A vane drive stops its blade at each end of a 180-degree swing, and this pad softens the contact. Positions are from the shaft's axis (x outward along the stopped blade, y toward the stop) and the chamber's middle (z).

- Stop plate: face at y = 4.85, 2.4 mm thick, with two 2.2 mm holes at x = 11.8, z = ±14, countersunk on the blade's side. There is free room behind them.
- Air comes through plate windows of 2.4 x 4 mm at x = 11.8, z = ±7. It must reach the blade even when that rests on the pad.
- Blade at the nominal end: flank at y = 3, from x = 9 to 13.7, 35 mm long. Four hollows of 2.4 x 5 mm lie in it at x = 11.3, z = ±6.6 and ±13.2, and a notch 4 mm long at z = 0 runs from x = 10.6 to the tip.
- Load: 230 N steady, 650 N in a blow.
- Give: about half a degree, which with a little play in the plate's mounting must fall within the swing.
- Pushed in by hand, without glue; greased air, 0 to 60 °C.
- 40,000 a year.

Half a degree at 11.8 mm radius is only 0.10 mm, so the pad has to be stiff: TPU of 95 Shore A, 2 mm thick, of which that is 5%. Its face then lies at y = 2.85. The blade touches 0.15 mm early, and under the steady load the give and the mounting's play bring it to the nominal end.

The pad is 4.2 x 34 mm, nearly the whole flank, to spread the blow. The blade's hollows and the pad's own notches leave about 66 mm² in contact, which bear 3.5 MPa steady and 10 MPa in a blow. The blow presses the pad nearly three times as far as the steady load, so for a moment the blade passes the nominal end by about 0.2 mm, or a degree, with 1.7 mm of pad still between it and the plate. Two notches, 4 mm long, lie over the windows and open toward the blade's tip. Air can escape along the flank even with the blade pressed home.

Two studs of 2.2 mm with 2.6 mm barbs snap through the plate, each barb catching 0.2 mm all round. They are moulded in one with the pad. The mould parts through both studs' axes, so the barbs are no undercut and need no slides.

CAD program (FreeCAD, mm):

```python
"""Cushion. Gives about half a degree under the vane; two barbed studs hold it on the stop plate."""

import FreeCAD as App
import Part
from FreeCAD import Vector

BLEND = 0.8
LEAD_IN = 0.3
BLADE_T = 6
RIB_PITCH = 7
CUSHION_T, CUSHION_W, CUSHION_L, CUSHION_X = 2, 4.2, 34, 11.8
CUSHION_GIVE = 0.15  # the play in the plate's mounting and the half degree of cushioning under steady load, which both lie within the swing
STOP_PLATE_T = 2.4
WINDOW_W, WINDOW_L = 2.4, 4  # air way through plate and cushion
STUD_D, BARB_D, BARB_H = 2.2, 2.6, 1.3
STOP_FACE = BLADE_T / 2 - CUSHION_GIVE + CUSHION_T
WINDOW_Z, STUD_Z = RIB_PITCH, 2 * RIB_PITCH


def rounded_block(x, z, width, length, radius):
    """A block as thick as the cushion, centred on x and z, with its edges along y rounded."""
    corner = Vector(x - width / 2, STOP_FACE - CUSHION_T, z - length / 2)
    block = Part.makeBox(width, CUSHION_T, length, corner)
    return block.makeFillet(radius, [e for e in block.Edges if e.BoundBox.YLength > CUSHION_T / 2])


cushion = rounded_block(CUSHION_X, 0, CUSHION_W, CUSHION_L, 1)
# Notches let the air from the windows out along the vane.
for z in (-WINDOW_Z, WINDOW_Z):
    cushion = cushion.cut(rounded_block(CUSHION_X - WINDOW_W / 2 + CUSHION_W / 2, z, CUSHION_W, WINDOW_L, BLEND))

studs = []
for z in (-STUD_Z, STUD_Z):
    foot = Vector(CUSHION_X, STOP_FACE, z)
    up = Vector(0, 1, 0)
    studs += [
        Part.makeCylinder(STUD_D / 2, STOP_PLATE_T, foot, up),
        Part.makeCylinder(BARB_D / 2, LEAD_IN, foot + up * STOP_PLATE_T, up),
        Part.makeCone(BARB_D / 2, STUD_D / 2 - LEAD_IN, BARB_H - LEAD_IN, foot + up * (STOP_PLATE_T + LEAD_IN), up),
    ]

result = cushion.multiFuse(studs).removeSplitter()
Part.show(result)
```
